An air cylinder in a routing jig presses a wooden blank sideways against a fence. Its own plate is only 53 mm long, and the blank is 551 mm, so it needs a longer face that brings a crooked blank straight.

Measure from the cylinder's axis, which is 10.5 mm above the jig board. The plate has two M4 threads, 8 mm deep, at ±20 mm along the blank. The blank reaches from 257 mm on the operator's side to 294 mm on the far side, and is 40 mm high. At the operator's end another clamp works up to the blank's end face, and at the far end there is a fixed stop.

Drawn in, the plate stands 24 mm from the blank, and it comes out 20 mm with 240 N. Cutters pass overhead and may stray into the piece. It must not mark planed maple. 120 a year.

A cutter may hit it and it touches finished wood, so it is beech, sawn from planed stock along the grain.

It is 500 mm long and set 22 mm off the cylinder's axis, toward the far end. So it lies nearly central on the blank and stays more than 20 mm clear of what stands at either end. It is 15 mm thick, which leaves 9 mm to drop the blank in and 11 mm of stroke in hand. At 24 mm high it runs 1 mm above the board and ends 15 mm below the blank's top.

Two M4 x 16 screws sit in counterbores 5 mm deep, so their heads cannot touch the blank, and enter the plate by 6 mm.

Pressed evenly, the long arm would see 16 MPa, which beech stands, but its tip would bend back by almost 3 mm. So most of the force acts near the cylinder, and the ends only guide the blank straight.

The part in CadQuery (millimetres):

```python
"""Long side pusher. x = 0 is the face of the cylinder's plate, y = z = 0 the cylinder's axis; +x points to the blank, -y to the far end, z up."""

import cadquery as cq

SIDES = (1, -1)  # operator's side, far side
CLEAR = {4: 4.5, 5: 5.5, 6: 6.6, 8: 9, 10: 11}  # ISO 273 medium
SINK = {4: 8.5, 5: 9.5, 6: 11, 8: 15}  # counterbores for cap screws
SINK_DEPTH = {4: 5, 5: 5.5, 6: 7, 8: 9}
TWIN_H = 21
PUSHER_BOLTS = 40
PUSHER_T = 15
PUSHER_H = 24
LONG_PUSHER_L = 500
LONG_PUSHER_OFF = -22

length = LONG_PUSHER_L
offset = LONG_PUSHER_OFF

result = (
    cq.Workplane("YZ")
    .moveTo(offset, 1 - TWIN_H / 2 + PUSHER_H / 2)
    .rect(length, PUSHER_H)
    .extrude(PUSHER_T)
    .faces(">X")
    .workplane(origin=(0, 0, 0))
    .pushPoints([(s * PUSHER_BOLTS / 2, 0) for s in SIDES])
    .cboreHole(CLEAR[4], SINK[4], SINK_DEPTH[4])
)
```
